One of two arms that carry a trailing wheel on the leg of a trailer jack. Take the wheel's centre as datum: the axle is 20 mm in diameter, the hub is 58 mm long and the tyre 200 x 50 mm. The upright leg, 42 mm in diameter, has its axis 130 mm away and its lower end 14 mm above the axle. The arm is welded to the leg's side, and there its root must enter a slot 13 mm wide in a 48 mm tube that slides down over the leg. The wheel brings 1,500 N, shared by both arms. Salt and gravel; 60,000 of this hand a year.

The arm must pass beside the wheel and then come in to a narrower leg. I stamp it from 6 mm S355 strip, 40 mm wide. Its inner face runs 30 mm from the wheel's middle, 1 mm from the hub and 5 mm from the tyre. Near the leg it bends in by 30 degrees, with an inside radius equal to its thickness.

It rises by 15 degrees towards the leg, so that its whole end, 41.4 mm high, lies on the tube and can be welded from top to bottom. Standing on edge, it takes 750 × 128 = 96 Nm at the root with 1,600 mm³: 60 MPa, before the twist that the bend adds.

The axle hole is 20.5 mm, with 9.75 mm of metal above and below it, and the tip is rounded. Zinc follows the welding.

The model, in FreeCAD:

```python
"""Front fork arm. A sloping flat bar, bent in to the inner tube about an upright line; the origin is the middle of the wheel."""

import FreeCAD as App
import Part
from FreeCAD import Vector
from math import cos, radians, sin, sqrt, tan

TRAIL, ROOT_X = 130, -1.5  # the axle's offset, and where the arms meet the inner tube
ARM_W, ARM_SLOPE, ARM_TIP, ARM_TIP_R, ARM_HOLE, ARM_BEND = 40, 15, 20, 25, 20.5, 30
ARM_T, ARM_BEND_R, ARM_K, FORK_GAP = 6, 6, 0.38, 60
LEG_D = 42
ROOT_Y = sqrt((LEG_D / 2) ** 2 - ROOT_X**2)
ROOT_L = (FORK_GAP / 2 - ROOT_Y - ARM_BEND_R * (1 - cos(radians(ARM_BEND)))) / sin(radians(ARM_BEND))
KNEE_X = TRAIL + ROOT_X - ROOT_L * cos(radians(ARM_BEND)) - ARM_BEND_R * sin(radians(ARM_BEND))
KNEE_L = radians(ARM_BEND) * (ARM_BEND_R + ARM_K * ARM_T)

slope = radians(ARM_SLOPE)
bend = radians(ARM_BEND)

# the straight bar, drawn level and then turned to its slope, with a round tip and an upright end at the knee
tip_u = ARM_TIP_R - ARM_TIP - sqrt(ARM_TIP_R**2 - (ARM_W / 2) ** 2)
knee_u = KNEE_X / cos(slope)
skew = ARM_W / 2 * tan(slope)
side_y = -FORK_GAP / 2
tip_bottom = Vector(tip_u, side_y, -ARM_W / 2)
tip_top = Vector(tip_u, side_y, ARM_W / 2)
tip = Part.Arc(tip_bottom, Vector(-ARM_TIP, side_y, 0), tip_top).toShape()
edges = Part.makePolygon([
    tip_top,
    Vector(knee_u + skew, side_y, ARM_W / 2),
    Vector(knee_u - skew, side_y, -ARM_W / 2),
    tip_bottom,
]).Edges
bar = Part.Face(Part.Wire([tip] + edges)).extrude(Vector(0, -ARM_T, 0))
bar = bar.cut(Part.makeCylinder(ARM_HOLE / 2, ARM_T, Vector(0, side_y, 0), Vector(0, -1, 0)))
bar.rotate(Vector(0, 0, 0), Vector(0, 1, 0), -ARM_SLOPE)

# the bend
sections = []
half_h = ARM_W / cos(slope) / 2
for share in (0, 0.5, 1):
    angle = share * bend
    origin = Vector(KNEE_X, ARM_BEND_R - FORK_GAP / 2, (KNEE_X + share * KNEE_L) * tan(slope))
    outward = Vector(sin(angle), -cos(angle), 0)
    inner = origin + outward * ARM_BEND_R
    outer = origin + outward * (ARM_BEND_R + ARM_T)
    up = Vector(0, 0, half_h)
    sections.append(Part.makePolygon([outer - up, inner - up, inner + up, outer + up, outer - up]))
knee = Part.makeLoft(sections, True, False)

# the root, from the bend to the inner tube
along = Vector(cos(slope) * cos(bend), cos(slope) * sin(bend), sin(slope))
root = Part.Face(sections[-1]).extrude(along * (ROOT_L / cos(slope)))

result = bar.fuse([knee, root])
Part.show(result)
```
